At the end of a robot's base swing, a dog on the turret pushes this piece along a steel block until it meets a buffer. It must travel 25 mm each way from the middle and can't be allowed to tip or climb out.

Measure from the block's underside and its open front. The bay is 30 mm deep, with its floor at 10 mm. Its back wall has a groove 15.4 mm high, rising from the floor and 7.5 mm deep. A slot 10.6 mm wide runs through the floor, 16 mm behind the front. The buffers are 30 mm across, 44 mm up and 13 mm behind the front, with faces 74 mm apart. The dog is 20 mm wide, reaches about 20 mm behind the front, and its lower face is at 75 mm.

In a runaway it passes on 27 kN. Expect dust and little grease. 300 a year.

An upside-down T fits the bay. The upright is 24 mm wide, which leaves 25 mm to each buffer, and it rises to 90 mm, so the dog catches it by 15 mm. The foot is 70 mm long and 15 mm high. Its rear edge runs in the groove with 0.4 mm of play and stops it tipping. Two M6 threads in the foot take screws whose heads run in the floor slot and keep the foot in its groove.

The dog pushes about 38 mm above the buffer's axis, which tips the foot hard against floor and groove. At a friction of 0.15 each end of the foot presses with 20.6 kN and the two together drag with 6.2 kN, so the dog has to push with 33.2 kN. Where it meets the foot, the upright bends with 33.2 kN × 57.5 mm − 27 kN × 19 mm = 1.40 kN m. Over a section of 27.8 × 24 mm that is about 520 MPa. Structural steel would yield, so I take tempered 42CrMo4, which bears 650 MPa at this thickness. Dry dust could use up that margin, from a friction of about 0.23, so check the upright for a bend after every runaway.

It is sawn from flat bar and milled from both sides. The cutter leaves a 6.5 mm radius where upright and foot meet, the most strained corner.

The model, in OpenSCAD:

```openscad
// Stop slider.

$fn = 96;

eps = 0.01;

HORN_W = 24;
HORN_FILLET = 6.5;
SLIDER_L = 70;
SLIDER_X0 = 2;
SLIDER_X1 = 37;
SLIDER_H = 80;
TOE_H = 15;
BAY_X = 30;
BAY_GAP = 0.2;
BED_T = 10;
SLOT_X = 16;
SCREW_D = 6;
SLIDER_SCREWS = [for (y = [-22, 22]) [SLOT_X, y]];  // their heads run in the slot of the bed, and keep the toe in its groove

// Corners of an outline from those of its right half.
function both_sides(half) =
    concat(half, [for (i = [len(half) - 1 : -1 : 0]) [-half[i][0], half[i][1]]]);

module toe() {
    translate([SLIDER_X0, -SLIDER_L / 2, BED_T])
        cube([SLIDER_X1 - SLIDER_X0, SLIDER_L, TOE_H]);
}

// The horn flares into the top of the toe, and its foot is sunk into it.
module horn() {
    top = BED_T + TOE_H;
    foot = HORN_W / 2 + HORN_FILLET;
    steps = $fn / 4;
    half = [
        [foot, top - 1],
        for (i = [0 : steps])
            let (a = 270 - 90 * i / steps)
                [foot + HORN_FILLET * cos(a), top + HORN_FILLET + HORN_FILLET * sin(a)],
        [HORN_W / 2, BED_T + SLIDER_H]
    ];
    translate([SLIDER_X0, 0, 0])
        rotate([90, 0, 90])
            linear_extrude(BAY_X - BAY_GAP - SLIDER_X0)
                polygon(both_sides(half));
}

difference() {
    union() {
        toe();
        horn();
    }
    // guide screws
    for (p = SLIDER_SCREWS)
        translate([p[0], p[1], BED_T - eps])
            cylinder(d = SCREW_D, h = TOE_H + 2 * eps);
}
```
